At the back of a robot's plastic tower, a hatch of 200 × 130 mm covers the key switch, charging socket and service port. Please design the recess behind it.

The shell is ABS, 5 mm thick, curved about an upright axis with an inner radius of about 677 mm, and it leans in by 4° toward its top. Its window is 201.5 × 132 mm. The recess sits against the shell's inner face and keeps splashes out of the tower. The hatch, also 5 mm thick and flush with the shell, must close against it.

All three fittings take 22 mm operator holes. Their heads are 30, 32 and 28 mm across, the key switch's stands 16 mm high, and their nuts are 27 mm across flats. The hatch lock sits 55 mm to one side of the hatch's middle and 12 mm below it, and reaches 28 mm in from the outer skin. Its 8 mm catch pin passes through the side wall next to it, parallel to the skin at the lock and 18 mm below it. We make 300 a year, and the tooling budget allows small moulds up to 250 mm.

A deep well with a curved flange, all in one piece, has no seams to leak. At 224 × 154 mm it fits the limit for small moulds, so it is injection moulded in ABS, which also bonds well to the ABS shell.

The flange is 2.8 mm thick and follows the shell's inner curve with 0.1 mm for glue. It reaches into the window as a ledge, about 11 mm wide at the sides, on which the hatch closes.

The well is 176 × 84 mm at its floor, with 3 mm walls and 2° of draft so that it leaves the tool. Its floor lies 41 mm below the outer skin. Under the curved 5 mm hatch, at least 15 mm remain above the key switch. Between the lock and the floor, 10 mm remain.

The three 22.4 mm holes are 40 mm apart, which leaves at least 8 mm between heads or nuts. They are moulded in. The hole for the catch pin lies across the draw, so it is drilled afterwards, and the mould needs no slide.

The model, in build123d:

```python
"""Switch box."""

import functools
import math
from build123d import *

RIGHT = (1, 0, 0)
ON_BASE = (Align.CENTER, Align.CENTER, Align.MIN)
CUT, KEEP = Mode.SUBTRACT, Mode.INTERSECT
BOND = 0.1


def sin(degrees):
    return math.sin(math.radians(degrees))


def cos(degrees):
    return math.cos(math.radians(degrees))


def tan(degrees):
    return math.tan(math.radians(degrees))


def facing(at, way, across=None):
    """A place whose z points along way."""
    return Plane(at, across or ((0, 1, 0) if abs(way[0]) > 0.9 else (1, 0, 0)), way).location


def grid(place, xs, ys, z=0):
    return [place * Pos(x, y, z) for x in xs for y in ys]


HERE = Location()
HALF_WIDTH, HALF_LENGTH = 385, 398
FLANK_R, CORNER_R = 720, 270  # the plan is a rounded square of arcs
SEAM_DRAFT = 2  # the flanks meet the side seam at this angle
LEAN = 4
FOOT_INSET = 6.5
SKIN = 5
FOOT_Z = 263
RIM_Z = 1065
NOSE_CENTRE = Vector(0, FLANK_R - HALF_LENGTH)
FLANK_CENTRE = Vector(HALF_WIDTH - FLANK_R * cos(SEAM_DRAFT), FLANK_R * sin(SEAM_DRAFT))
CHORD = NOSE_CENTRE - FLANK_CENTRE
CORNER_CENTRE = FLANK_CENTRE + CHORD / 2 + Vector(CHORD.Y, -CHORD.X).normalized() * math.sqrt((FLANK_R - CORNER_R) ** 2 - CHORD.length**2 / 4)
CORNER_FROM, CORNER_TO = (math.degrees(math.atan2(CORNER_CENTRE.X - c.X, c.Y - CORNER_CENTRE.Y)) for c in (NOSE_CENTRE, FLANK_CENTRE))


def tower_inset(z):
    return FOOT_INSET + (z - FOOT_Z) * tan(LEAN)


def plan_point(compass, inset):
    """The point of the plan that looks toward compass: 0 the front, 90 the right, 180 the rear."""
    folded = math.degrees(math.acos(abs(cos(compass))))
    centre, radius = (NOSE_CENTRE, FLANK_R) if folded < CORNER_FROM else (CORNER_CENTRE, CORNER_R) if folded < CORNER_TO else (FLANK_CENTRE, FLANK_R)
    centre = Vector(centre.X * math.copysign(1, sin(compass)), centre.Y * math.copysign(1, cos(compass)))
    return centre + Vector(sin(compass), -cos(compass)) * (radius - inset)


def on_skin(compass, z, lean=LEAN):
    """A place on the tower's outer skin: z points out of it and y up it."""
    at = plan_point(compass, tower_inset(z) if lean else 0) + Vector(0, 0, z)
    return Plane(at, (cos(compass), sin(compass), 0), (sin(compass) * cos(lean), -cos(compass) * cos(lean), sin(lean))).location


def skin_radius(z):
    return (FLANK_R - tower_inset(z)) / cos(LEAN)


def on_door(z, x, y=0):
    """A place on the hatch's outer skin at that height, about its middle; x lies on its curve."""
    return Pos(0, y, -skin_radius(z)) * Rot(0, math.degrees(math.asin(x / skin_radius(z))), 0) * Pos(0, 0, skin_radius(z))


BUTTON_HOLE = 22.4
HATCH_Z, HATCH = 740, (200, 130)
HATCH_PLACE, HATCH_DEPTH, BOX_WALL, WELL_Y = on_skin(180, HATCH_Z), 44, 3, -12
HATCH_FITTINGS = grid(Pos(0, WELL_Y, BOX_WALL - HATCH_DEPTH), (-62, -22, 18), (0,))
HATCH_LOCK = on_door(HATCH_Z, 55, WELL_Y)
LOCK_DEPTH = 22
KEEPER_X = 20
STRIKE_D, STRIKE_LENGTH = 8, 20
STRIKE = HATCH_LOCK * facing((KEEPER_X + STRIKE_LENGTH, 0, STRIKE_D / 2 - LOCK_DEPTH), RIGHT)  # the pin behind which the hatch's lock turns


def front_arcs(inset, past=0):
    """The front half of the plan, from seam to seam; it runs on to y = past."""
    seam = Vector(FLANK_CENTRE.X + math.sqrt((FLANK_R - inset) ** 2 - (past - FLANK_CENTRE.Y) ** 2), past)
    turns = (CORNER_TO + 5, CORNER_TO, 45, CORNER_FROM)
    right = [seam, *(plan_point(a, inset) for a in turns)]
    points = [*right, plan_point(0, inset), *(Vector(-p.X, p.Y) for p in reversed(right))]
    return [Edge.make_three_point_arc(*points[k:k + 3]) for k in range(0, 10, 2)]


def plan(inset, past=None):
    """The whole plan at an inset, or with past its front half."""
    arcs = front_arcs(inset, past or 0)
    if past is None:
        return Wire(arcs + [arc.rotate(Axis.Z, 180) for arc in arcs])
    return Wire(arcs + [Edge.make_line(arcs[-1] @ 1, arcs[0] @ 0)])


def lofted(rows, past=None):
    """A body through rows of height and inset."""
    return Solid.make_loft([Pos(0, 0, z) * plan(inset, past) for z, inset in rows], ruled=True)


@functools.cache
def tower(depth=0.0, past=None, low=FOOT_Z - 80, high=RIM_Z + 40):
    """The tower's body, so deep under its skin."""
    return lofted([(z, tower_inset(z) + depth / cos(LEAN)) for z in (low, high)], past)


def belt(corners, grow=0.0):
    """The face inside a belt laid anticlockwise round corners (x, y, radius); a negative radius is a hollow, none a sharp corner."""
    rounds = [(Vector(c[0], c[1]), c[2] + grow if len(c) > 2 else 0) for c in corners]
    runs = []
    for (a, ra), (b, rb) in zip(rounds, rounds[1:] + rounds[:1]):
        out = (b - a).normalized().rotate(Axis.Z, -math.degrees(math.acos((ra - rb) / (b - a).length)))
        runs.append((a + out * ra, b + out * rb))
    edges = []
    for (start, end), (following, _) in zip(runs, runs[1:] + runs[:1]):
        edges.append(Edge.make_line(start, end))
        if (following - end).length > 1e-6:
            edges.append(Edge.make_tangent_arc(end, end - start, following))
    return Face(Wire(edges))


def rod(d, z0, z1, places=(HERE,), mode=Mode.ADD):
    """A cylinder along the z of each place."""
    with Locations(*(place * Pos(0, 0, min(z0, z1)) for place in places)):
        Cylinder(d / 2, abs(z1 - z0), align=ON_BASE, mode=mode)


def holes(places, d, depth, above=0.5):
    """Holes that run down the -z of each place, as a screw does."""
    rod(d, -depth, above, places, CUT)


def plate(face, plane, thick, mode=Mode.ADD):
    extrude(plane * face, thick, dir=plane.z_dir, mode=mode)


def rounded(width, height, radius, at=(0, 0)):
    """A rectangle with round corners; a slot if the radius is half of its height."""
    x, y = width / 2 - radius, height / 2 - radius
    corners = dict.fromkeys([(x, -y), (x, y), (-x, y), (-x, -y)])
    return belt([(at[0] + u, at[1] + v, radius) for u, v in corners])


def seen_from(place, body):
    return place.inverse() * body


def switch_well(grow=0.0):
    """The room for the switch and the sockets, with 2 degrees of draft."""
    with BuildPart() as well:
        rows = (BOX_WALL - HATCH_DEPTH - grow, grow), (0, grow + (HATCH_DEPTH - BOX_WALL + grow) * tan(2))
        loft([Pos(0, WELL_Y, z) * rounded(HATCH[0] - 24 + 2 * more, 84 + 2 * more, 10 + more) for z, more in rows], ruled=True)
        fillet(well.edges().group_by(Axis.Z)[0], 2 + grow)
    return well.part


drilled = True

with BuildPart() as case:
    plate(rounded(HATCH[0] + 24, HATCH[1] + 24, 20), Plane.XY.offset(-25), 25)
    add(seen_from(HATCH_PLACE, tower(SKIN + BOND + 2.8)), mode=CUT)
    add(switch_well(BOX_WALL))
    add(switch_well(), mode=CUT)
    add(seen_from(HATCH_PLACE, tower(SKIN + BOND)), mode=KEEP)
    holes(HATCH_FITTINGS, BUTTON_HOLE, 5)
    if drilled:
        holes([STRIKE], STRIKE_D + 2 * BOND, STRIKE_LENGTH)

result = case.part
```
